A mast at the rear of a delivery robot carries the control head and hides its cables, and this part is its rear and sides. A flat front plate, 87 × 1.5 mm, stands on the deck and closes it; measured from that plate's front face and the deck's top, the deck ends 37 mm behind, plugs that need an 18 mm hole pass 15 mm behind, and the head's underside crosses 17.5 mm behind at a height of 811, rising rearward at 20°. Trays brace the mast at 67, 317 and 600 mm. The worst push is 165 N at the head's top, 969 mm up, which already tips the robot; 200 a year.

People see and touch this side, so I want a rounded tube. A closed section is also stiff against pushes on the head. The strip is 1.5 mm DC01, cut flat with its slanted top and rolled to a half oval 90 mm wide and 35 mm deep.

Above the top tray the mast stands free. 165 N × 367 mm = 61 N m, and the section closed by the front plate has a modulus of about 2,900 mm³, so the stress is 21 MPa.

The sides begin with 7 mm of straight, against which the front plate is welded. Then follow corners of 22 mm radius, 3.6 mm of straight and a crown of 68 mm, which meet tangentially and leave room for the cable plugs. The top is cut at 20° and ends 0.2 mm below the head's seat, so that a plate welded into it can stand slightly proud.

CAD program (OpenSCAD, mm):

```openscad
// Mast back. It stands on the deck's top at z = 0; the front plate's front face lies at x = 222, and +x points rearward.

$fn = 192;

PANEL_T = 1.5;
DECK_Z = 330;
MAST_X = 222;
MAST_W = 90;
MAST_DEEP = 35;
MAST_SIDE = 7;
MAST_CORNER_R = 22;
MAST_CROWN_R = 68;
MAST_CAP_PROUD = 0.2;
HEAD_X = 228;
HEAD_Z = 1223;
HEAD_LEAN = 20;
HEAD_H = 162;

MAST_MID_X = MAST_X + MAST_DEEP / 2;
NECK_DEEP = (HEAD_X + HEAD_H / 2 * sin(HEAD_LEAN) - MAST_MID_X) / cos(HEAD_LEAN);  // from the head's face to the mast's middle
MAST_TOP_Z = HEAD_Z - HEAD_H / 2 * cos(HEAD_LEAN) - NECK_DEEP * sin(HEAD_LEAN) - DECK_Z;  // at the mast's middle

// Points on an arc about c, from angle a0 to a1.
function arc(c, r, a0, a1) =
    let (n = ceil($fn * abs(a1 - a0) / 360))
    [for (i = [0:n]) let (a = a0 + (a1 - a0) * i / n) c + r * [cos(a), sin(a)]];

function reverse(points) = [for (i = [len(points) - 1:-1:0]) points[i]];

// The line of the mast's back, from its left front edge round to its right. inset moves it inward.
function mast_plan(inset = 0) =
    let (
        x = MAST_X + MAST_SIDE,
        y = MAST_W / 2 - MAST_CORNER_R,
        crown_x = MAST_X + MAST_DEEP - MAST_CROWN_R,
        r = MAST_CORNER_R - inset,
        // where the short straights touch the corners and the crown
        a = atan2(y, x - crown_x) - acos((MAST_CROWN_R - MAST_CORNER_R) / norm([x - crown_x, y]))
    )
    concat(
        [[MAST_X, -MAST_W / 2 + inset]],
        arc([x, -y], r, -90, -a),
        arc([crown_x, 0], MAST_CROWN_R - inset, -a, a),
        arc([x, y], r, a, 90),
        [[MAST_X, MAST_W / 2 - inset]]
    );

// The section of the bent strip.
module strip(t) {
    polygon(concat(mast_plan(), reverse(mast_plan(t))));
}

module back() {
    difference() {
        linear_extrude(HEAD_Z - DECK_Z) strip(PANEL_T);

        // the sloping top, under the neck
        translate([MAST_MID_X, 0, MAST_TOP_Z])
            rotate([0, -HEAD_LEAN, 0])
                translate([-MAST_W, -MAST_W, -MAST_CAP_PROUD])
                    cube(2 * MAST_W);
    }
}

back();
```
